- Holds a quadcopter's battery under its bottom plate, and is what the craft lands on.
- Datum: centre of the plate's underside; x left, y aft, mm.
- Pack: 38 wide, 43 high, 78 long, y -25 to 53 for balance. It slides in from behind, with a 4 mm foam pad above, pressed to 3, and a 16 mm strap round it.
- Propeller shafts reach 40 below the plate and need 10 of ground clearance.
- M3 nuts in the plate at (±11, -20.5) and (±11, 34).
- Screw heads, 1.65 deep, stick out at (±15.25, ±15.25) and (±22.5, 32).
- Four motor plugs hang at (±30.6, ±16), undersides 7.3 below the plate, and want support.
- Cooling air comes down through the plate and must get out.
- Landing load: 100 N upward. 300 a year.

The pack decides the height: 4.5 mm of roof, a 46 mm bay for pack and pad, and a 2.5 mm sole make 53 mm. The shafts then clear the ground by 13 mm, so no legs are needed.

It is a PETG print, built on its front face. The layers stand upright, and landing loads run along them. The side walls are 2.2 mm thick, 1.6 in the strap's groove. Over 60 mm of length, 100 N gives 100 / (2 x 1.6 x 60) = 0.5 MPa. The sole is stressed more, as it bends between the walls, 42 mm apart. With the load along its middle it sees (100 x 42 / 4) / (60 x 2.5² / 6) = 17 MPa, against some 45 MPa for PETG along its layers.

The bay is 40 mm wide, closed in front and flared at its rear mouth. The strap lies in a 17 mm groove and draws the pack against the front wall.

Air gets a way 3.3 mm deep across the roof to both flanks, and a 14 mm duct aft. Recesses 2 mm deep clear the screw heads. The skid's own screws go in through holes in the sole and sit sunk in the roof, clear of the pack. A shelf on each side lies 0.2 mm under the motor plugs.

CAD program (build123d, mm):

```python
"""Skid. The battery's bay and landing skid, with a shelf on each side under the motor plugs.

Heights count from 25 mm above the plate's underside, which is at z = BELLY = -25.
"""

from build123d import *

LIFT = 78
PLATE = 2.5
POST = 20
FLOOR = -PLATE - POST  # top of the bottom plate
BELLY = FLOOR - PLATE
INNER_POST = (22.5, 32)
STACK = 30.5  # standard board pattern
SKID_SCREWS = [(11, -20.5), (11, 34)]
GAP = 0.2
SKID_HALF, SKID_WALL, SKID_R, SKID_REAR, SOLE_REAR, SHELF_T = 22.2, 2.2, 6, 42, 56, 2.6
SKID_ROOF, SKID_SEAT, SOLE_T, PLENUM_L, DUCT_W, DUCT_H, BAY_RAMP = 4.5, 2.5, 2.5, 26, 14, 3.3, 3
HEAD_ROOM = (6.4, 2)  # across and deep, for an M3 button head
STRAP_Z = -55
STRAP_W = 16
STRAP_GROOVE = 0.6
PLUG_T = 5.3
PLUG_PAD = 2
PLUG_Z = BELLY - PLUG_PAD - PLUG_T / 2
PACK_L = 78
PACK_FRONT = -25
BAY_TOP = BELLY - SKID_ROOF
SKID_FRONT = PACK_FRONT - SKID_WALL
HIGH = (Align.CENTER, Align.CENTER, Align.MAX)


def rounded(*corners):
    """A polygon whose corners are (x, y) or (x, y, radius)."""
    with BuildSketch() as sketch:
        Polygon(*[c[:2] for c in corners], align=None)
        for x, y, radius in (c for c in corners if len(c) == 3):
            fillet(sketch.vertices().sort_by_distance((x, y, 0))[0], radius)
    return sketch.sketch


def both_sides(*half):
    """The corners of one side, followed by their mirror images."""
    return [*half, *[(-c[0], *c[1:]) for c in reversed(half) if c[0]]]


def pair(x, y):
    return [(x, y), (-x, y)]


def skid_holes():
    return [p for screw in SKID_SCREWS for p in pair(*screw)]


def prism(corners, low, high, plane=Plane.XY):
    """A polygon drawn on a plane and extruded from low to high."""
    outline = rounded(*corners)
    with BuildPart() as part:
        with BuildSketch(plane.offset(low)):
            add(outline)
        extrude(amount=high - low)
    return part.part


def facets(*points):
    """A faceted lump over its corner points."""
    with BuildPart() as part:
        ConvexPolyhedron(points)
    return part.part


shelf_top, bay, sole, groove = PLUG_Z - PLUG_T / 2 - GAP, SKID_HALF - SKID_WALL, SOLE_T - LIFT, SKID_HALF - STRAP_GROOVE
mouth = prism([(SKID_REAR, BELLY), (SKID_REAR, STRAP_Z - STRAP_W / 2 - 2), (SOLE_REAR - 2, sole), (SOLE_REAR, sole), (SOLE_REAR, BELLY)], -SKID_HALF, SKID_HALF, Plane.YZ)
lead_in = facets(*[(s * (bay + more), y, z) for s in (1, -1) for y, more in ((SKID_REAR - BAY_RAMP, 0), (SKID_REAR, 0.6)) for z in (BAY_TOP + 2 * more, STRAP_Z - STRAP_W / 2 - 2)])
waist = rounded(*both_sides((groove, SKID_FRONT + STRAP_GROOVE, SKID_R - STRAP_GROOVE), (groove, SOLE_REAR)))
with BuildPart() as skid:
    with Locations((0, SKID_FRONT, BELLY)):
        Box(2 * SKID_HALF, SOLE_REAR - SKID_FRONT, LIFT + BELLY, align=(Align.CENTER, Align.MIN, Align.MAX))
    fillet(skid.edges().filter_by(lambda e: e.center().Z < BELLY - 1 and e.center().Y < SKID_REAR), SKID_R)
    with BuildSketch(Plane.XY.offset(shelf_top)):
        RectangleRounded(76, 35, 2)
    extrude(amount=-SHELF_T)
    with Locations((0, PACK_FRONT, BAY_TOP)):
        pocket = Box(2 * bay, 2 * PACK_L, BAY_TOP - sole, align=(Align.CENTER, Align.MIN, Align.MAX), mode=Mode.PRIVATE)
    add(pocket.fillet(SKID_R - SKID_WALL, pocket.edges().filter_by(lambda e: e.center().Z < BAY_TOP - 1 and e.center().Y < PACK_L)), mode=Mode.SUBTRACT)
    add([mouth, lead_in], mode=Mode.SUBTRACT)
    with BuildSketch(Plane.XY.offset(STRAP_Z)):  # the strap's groove
        Rectangle(2 * SOLE_REAR, 2 * SOLE_REAR)
        add(waist, mode=Mode.SUBTRACT)
    extrude(amount=STRAP_W / 2 + 0.5, both=True, mode=Mode.SUBTRACT)
    with BuildSketch(Plane.XY.offset(BELLY)):  # air from the nose passes the boards, drops through the vents and leaves at both flanks and aft
        Rectangle(2 * SKID_HALF, PLENUM_L)
        Rectangle(DUCT_W, SKID_REAR, align=(Align.CENTER, Align.MIN))
    extrude(amount=-DUCT_H, mode=Mode.SUBTRACT)
    with Locations((0, SKID_REAR, BELLY)):  # the duct's floor ends square, where the bay's lead-in begins
        Box(DUCT_W, 2 * BAY_RAMP, SKID_ROOF, align=HIGH, mode=Mode.SUBTRACT)
    with Locations(*[(x, y, BELLY) for x, y in skid_holes()]):  # the screws go in through the sole and lie sunk in the roof
        Cylinder(1.7, SKID_ROOF, align=HIGH, mode=Mode.SUBTRACT)
        with Locations((0, 0, -SKID_SEAT)):
            Cylinder(3.1, LIFT, align=HIGH, mode=Mode.SUBTRACT)
    with BuildSketch(Plane.XY.offset(BELLY)):  # recesses for the screw heads under the bottom plate; four of them open square into the air way
        with Locations(*pair(STACK / 2, 0)):
            SlotCenterToCenter(STACK, HEAD_ROOM[0], rotation=90)
        with Locations(*pair(*INNER_POST)):
            Circle(HEAD_ROOM[0] / 2)
    extrude(amount=-HEAD_ROOM[1], mode=Mode.SUBTRACT)

result = skid.part
```
